The control cabinet's folded shell is open at its near end; close it. Twelve a year. Datum: the lower rear corner, sizes as (depth toward the doors, height).

The shell is 2 mm steel, 135 deep and 760 high, and is welded to your part along the rear, top and bottom. Inside the front edge a 30 x 14 mm bar for the door's hinges is welded on; door and lock weigh about 7 kg, with hinges 540 apart.

Two cable conduits leave low down, at (26, 25) and (75, 25). Their M32 fittings are 41 across the hexagon and clamp with a nut inside. We also want a spare way, 45 x 45, for later cables that come with their plugs on. It lies above the fittings, from 10 to 55 deep and 58 to 103 high, and is blanked from inside by a thin plate, spot-welded on with 6 mm of lap.

A flat plate does it: the shell already has the folds, so this end needs none. I laser-cut it from 3 mm S235, 135 x 760 mm with 4 mm corners, and weld it to the shell. The door's pull is small, 7 kg at about 0.28 m over hinges 540 mm apart, or 36 N, and the hinge bar spreads it.

Two 32.5 mm holes take the M32 fittings. They stand 49 mm apart, so the 41 mm hexagons, 47 mm over their corners, just turn past each other.

The spare way is a 45 mm square window with 3 mm corners. A round gland hole would not pass a cable with its plug fitted. It starts 17 mm above the conduit holes, and its rear edge leaves 10 mm of plate, enough for the blanking plate's 6 mm lap. Cutting it now costs the laser a few seconds; cutting it later would put swarf into a live cabinet. The blank's few spot welds must still be drilled out to open the way: unplug the battery first, and tape a cover behind them to catch the chips.

CAD program (CadQuery, mm):

```python
"""Near cabinet side. Sketched in the truck's coordinates, x as depth and y as height: the lower rear corner lies at (1450, 760)."""

import cadquery as cq

CONDUIT_THREAD = 32
PORTAL_Y = 1330
TUBE_D = 120
PORTAL_BACK = PORTAL_Y + TUBE_D
CABINET_Z = (760, 1520)
CABINET_D = 135
CABINET_SIDE_T = 3
DOOR_Y = PORTAL_BACK + CABINET_D
OUTLET_AT = [(1476, 785), (1525, 785)]  # where the conduits leave the side
SPARE_OUTLET = (1460, 1505, 818, 863)


def rectangle(x0, x1, y0, y1, r):
    return (
        cq.Workplane("XY", origin=((x0 + x1) / 2, (y0 + y1) / 2, 0))
        .box(x1 - x0, y1 - y0, CABINET_SIDE_T)
        .edges("|Z")
        .fillet(r)
    )


outlets = (
    cq.Workplane("XY")
    .pushPoints(OUTLET_AT)
    .circle((CONDUIT_THREAD + 0.5) / 2)
    .extrude(CABINET_SIDE_T, both=True)
)

plate = (
    rectangle(PORTAL_BACK, DOOR_Y, *CABINET_Z, 4)
    .cut(outlets)
    .cut(rectangle(*SPARE_OUTLET, 3))
)

result = plate
```
